At each end of a toy's cell bay, a contact must press on a stack of three LR44 cells and pass up to 47 mA, 400,000 a year. With the cells' axis and the bay's end wall as datum, the stack ends 1.8 mm from the wall when centred, and two ribs with a 5.2 mm channel between them stop it 1.7 mm from the wall; behind the ribs, against the wall, is a groove 7.2 mm wide and 0.5 mm deep, and the bay's floor, round with a 6 mm radius inside, has a slot at the wall, 2.5 mm wide and reaching 1.1 mm from it, and an outer face 7.2 mm from the axis. The cells are pushed in from the side opposite the floor, may be a few tenths of a millimetre short each, and need about 2 N; a lead is soldered on behind the floor.

In 1.8 mm of depth a coil spring has hardly any travel, so the contact is a leaf folded back over its own plate. It is stamped and formed from 0.15 mm strip of 301 stainless, which stays springy, and nickel plated for contact and soldering.

The 7 mm wide plate slides into the groove behind the ribs. The 4.4 mm wide leaf works in the channel between them. It starts from a hairpin of 0.6 mm inner radius at the open side, so an incoming cell rides down its slope, and its crest bears on the cells' axis.

At 2 N the hairpin sees 2 × 5.4/0.0165 = 655 MPa, high but within hard spring strip. The ribs stop the stack before the leaf takes a set.

Formed with its crest 1.8 mm from the wall, at a slope of 4°, the leaf would only touch a full-size stack and not press on it. At 2 N the leaf gives by 0.28 mm, the hairpin by 0.46 and the end of the plate, which lifts off the wall, by 0.23, together 0.97 mm. So the free leaf is formed with its crest 1.8 + 0.97 = 2.77 mm from the wall, at a slope of 16°. On cells 0.4 mm short each, which is 0.6 mm at either end, it then still presses with 2 × 0.37/0.97 = 0.76 N.

A 2.3 mm wide tab passes through the floor and is folded over behind it. That locks the contact in place and gives the lead its soldering point.

The part in FreeCAD (millimetres):

```python
"""Cell contact, its leaf drawn free, as it is formed. Origin where the cells' axis meets the bay's end wall, X toward the floor of the bay, Z toward the cells; the tab is folded over behind the floor after fitting."""

import math
import FreeCAD as App
import Part
from FreeCAD import Vector

PLAY = 0.1
CELL_H = 5.4
CELLS = 3
BAY_D = 12
BAY_HALF = 9.9
BAY_WALL = 1.2
CONTACT_T, CONTACT_W, CONTACT_TAB, CONTACT_END, TAB_BEND_R = 0.15, 7, 2.5, 10.6, 0.8
LEAF_W = 4.4
LEAF_ROOT = -4.65
LEAF_BEND_R = 0.6
LEAF_TAIL = (35, 0.8)
LEAF_TRAVEL = 0.97  # full-size cells press the free crest down by this, which takes 2 N
CONTACT = [(LEAF_ROOT, LEAF_W / 2), (-4, LEAF_W / 2), (-3, CONTACT_W / 2), (4.8, CONTACT_W / 2), (5.5, CONTACT_TAB / 2 - PLAY)]  # one side of the plate
LEAF_RISE = BAY_HALF - CELLS * CELL_H / 2 - 2 * (LEAF_BEND_R + CONTACT_T)  # from the hairpin to the crest, with the cells in
LEAF_L = math.hypot(LEAF_RISE, LEAF_ROOT)  # brings the crest onto the cells' axis when they hold it down
LEAF_SLOPE = math.degrees(math.asin((LEAF_RISE + LEAF_TRAVEL) / LEAF_L))  # of the free leaf
TAB_FOLD = BAY_D / 2 + BAY_WALL - TAB_BEND_R + 0.02  # where the tab starts to bend round the floor
TAB_FOOT = CONTACT_END - TAB_FOLD - math.pi / 2 * (TAB_BEND_R + CONTACT_T / 2)
fold = 90


def normal(angle):
    """Left of a heading in the XZ plane."""
    a = math.radians(angle)
    return Vector(-math.sin(a), 0, math.cos(a))


def strip(x, heading, runs, width):
    """Bent strip that leaves the plate at x; runs are (length, 0) or (mid-thickness radius, turn)."""
    point = Vector(x, 0, CONTACT_T / 2)
    right, left = [], []
    start = [point - normal(heading) * (CONTACT_T / 2), point + normal(heading) * (CONTACT_T / 2)]
    for size, turn in runs:
        if turn:
            radius = math.copysign(size, turn)
            centre = point + normal(heading) * radius
            angles = [heading, heading + turn / 2, heading + turn]
            points = [centre - normal(a) * radius for a in angles]
        else:
            angles = [heading, heading]
            points = [point, point + normal(heading - 90) * size]
        for edges, offset in ((right, -CONTACT_T / 2), (left, CONTACT_T / 2)):
            ends = [p + normal(a) * offset for p, a in zip(points, angles)]
            curve = Part.Arc(*ends) if turn else Part.LineSegment(*ends)
            edges.append(curve.toShape())
        point = points[-1]
        heading += turn
    end = [point - normal(heading) * (CONTACT_T / 2), point + normal(heading) * (CONTACT_T / 2)]
    wire = Part.Wire(right + [Part.LineSegment(*end).toShape()] + left[::-1] + [Part.LineSegment(*start).toShape()])
    face = Part.Face(wire)
    face.translate(Vector(0, -width / 2, 0))
    return face.extrude(Vector(0, width, 0))


side, (tail_angle, tail) = [*CONTACT, (TAB_FOLD, CONTACT[-1][1])], LEAF_TAIL
outline = [Vector(x, -y, 0) for x, y in side] + [Vector(x, y, 0) for x, y in reversed(side)]
plate = Part.Face(Part.makePolygon(outline + outline[:1])).extrude(Vector(0, 0, CONTACT_T))

leaf = strip(LEAF_ROOT, 180, [
    (LEAF_BEND_R + CONTACT_T / 2, LEAF_SLOPE - 180),  # hairpin
    (LEAF_L, 0),
    (LEAF_BEND_R + CONTACT_T / 2, -LEAF_SLOPE - tail_angle),  # crest
    (tail, 0),
], LEAF_W)

tab = strip(TAB_FOLD, 0, [(TAB_BEND_R + CONTACT_T / 2, fold), (TAB_FOOT, 0)], 2 * CONTACT[-1][1])

result = plate.fuse([leaf, tab]).removeSplitter()
Part.show(result)
```
